On our crab robot this small wheel is an eye, and in other builds it is a working gear. As an eye it sits on a friction pin at the top of a stalk. Datum is its centre, with Z along the pin. The stalk's joint plane is at z = -4. The pin has a 4.8 mm barrel, a 5.75 mm collar that sinks 0.8 mm past that plane, and lips that spring to 5.2 mm from 7.1 mm past it. The neighbouring eye stands 32 mm away.

As a gear it runs freely on a smooth 4.65 mm pin and meshes with its twin at 16 mm centres: module 1, 20°, turned by hand. It must fit one 8 mm layer. Children handle it, and it gets no grease. Make 20,000 a year.

Twins at 16 mm centres with module 1 give 16 teeth each. Since it is worked by hand on pins with play, I thin the teeth for generous backlash and shorten them: the tip radius is 8.85 mm and the root 6.85 mm, so a tip clears its mate's root by 0.3 mm.

Acetal suits a gear that runs dry on a plastic pin. The teeth are 3.8 mm wide, which is plenty for finger loads, on a 2.4 mm web. The hub is longer, 7.8 mm, so that it fills the layer and the pin's lips catch behind it. At 8.2 mm across it keeps 0.95 mm of wall round the 6.2 mm counterbores at its drafted ends.

The shape is the same from both faces, so an injection mould with two plain halves parts through the web, and the child can't fit it the wrong way round. A pin gate feeds the web from one face, through a runner plate behind that half of the mould. Its vestige stays within the web's 0.7 mm recess; on a tooth's tip it would eat into the 0.3 mm that clears the mate's root.

The model, in FreeCAD:

```python
"""Eye gear."""

import math
import FreeCAD as App
import Part
from FreeCAD import Vector

PITCH = 8
BEAM_T = 7.8
HOLE_D, HOLE_L, SINK_D = 4.85, 6.2, 6.2  # standard brick pin hole: bore at its waist, length between the counterbores, counterbore
DRAFT = 0.7
CORE_DRAFT = 1
PRESSURE_ANGLE = 20
EYE_GEAR = (1, 16, 0.1, 0.3)
TOOTH_W = 3.8
EYE_RIM_R, EYE_WEB, EYE_HUB_D = 6.1, 2.4, 8.2

UP, DOWN = Vector(0, 0, 1), Vector(0, 0, -1)


def polar(r, angle):
    return Vector(r * math.cos(math.radians(angle)), r * math.sin(math.radians(angle)), 0)


def slope(height, angle=DRAFT):
    return height * math.tan(math.radians(angle))


def drafted(radius, thickness):
    """A round plate that narrows both ways from its parting plane."""
    height = thickness / 2
    upper, lower = [Part.makeCone(radius, radius - slope(height), height, Vector(0, 0, 0), way) for way in (UP, DOWN)]
    return upper.fuse(lower)


def pin_hole():
    """The standard pin hole along Z, with a counterbore at each end."""
    sink, half = SINK_D / 2, HOLE_L / 2
    depth = PITCH / 2 - half
    bore = Part.makeCylinder(HOLE_D / 2, PITCH, Vector(0, 0, -PITCH / 2))
    sinks = [Part.makeCone(sink - slope(depth, CORE_DRAFT), sink, depth, way * half, way) for way in (UP, DOWN)]
    return bore.multiFuse(sinks)


def gear_outline(module, teeth, shift, backlash, addendum=0.95):
    """Involute teeth, the first on the X axis."""
    alpha = math.radians(PRESSURE_ANGLE)
    pitch_r = module * teeth / 2
    base_r, tip_r, root_r = pitch_r * math.cos(alpha), pitch_r + module * (addendum + shift), pitch_r - module * (1.25 - shift)
    at_base = (module * (math.pi / 2 + 2 * shift * math.tan(alpha)) - backlash) / (2 * pitch_r) + math.tan(alpha) - alpha

    def half(r):
        roll = math.acos(min(1, base_r / r))
        return math.degrees(at_base - math.tan(roll) + roll)

    start_r = max(base_r, root_r)
    flank = (start_r, 0.55 * start_r + 0.45 * tip_r, tip_r)
    edges = []
    for n in range(teeth):
        mid = 360 * n / teeth
        right = [polar(r, mid - half(r)) for r in flank]
        left = [polar(r, mid + half(r)) for r in reversed(flank)]
        root_right, root_left = polar(root_r, mid - half(root_r)), polar(root_r, mid + half(root_r))
        next_root = polar(root_r, mid + 360 / teeth - half(root_r))
        if root_r < start_r:
            edges.append(Part.makeLine(root_right, right[0]))
        edges.append(Part.Arc(*right).toShape())
        edges.append(Part.makeLine(right[-1], left[0]))
        edges.append(Part.Arc(*left).toShape())
        if root_r < start_r:
            edges.append(Part.makeLine(left[-1], root_left))
        edges.append(Part.makeLine(root_left, next_root))
    return Part.Face(Part.Wire(edges))


outline = gear_outline(*EYE_GEAR, addendum=0.75)
gear = outline.translated(Vector(0, 0, -TOOTH_W / 2)).extrude(Vector(0, 0, TOOTH_W))
for way in (UP, DOWN):
    gear = gear.cut(Part.makeCylinder(EYE_RIM_R, TOOTH_W, way * (EYE_WEB / 2), way))
gear = gear.fuse(drafted(EYE_HUB_D / 2, BEAM_T)).removeSplitter()
gear = gear.cut(pin_hole()).removeSplitter()

result = gear
Part.show(result)
```
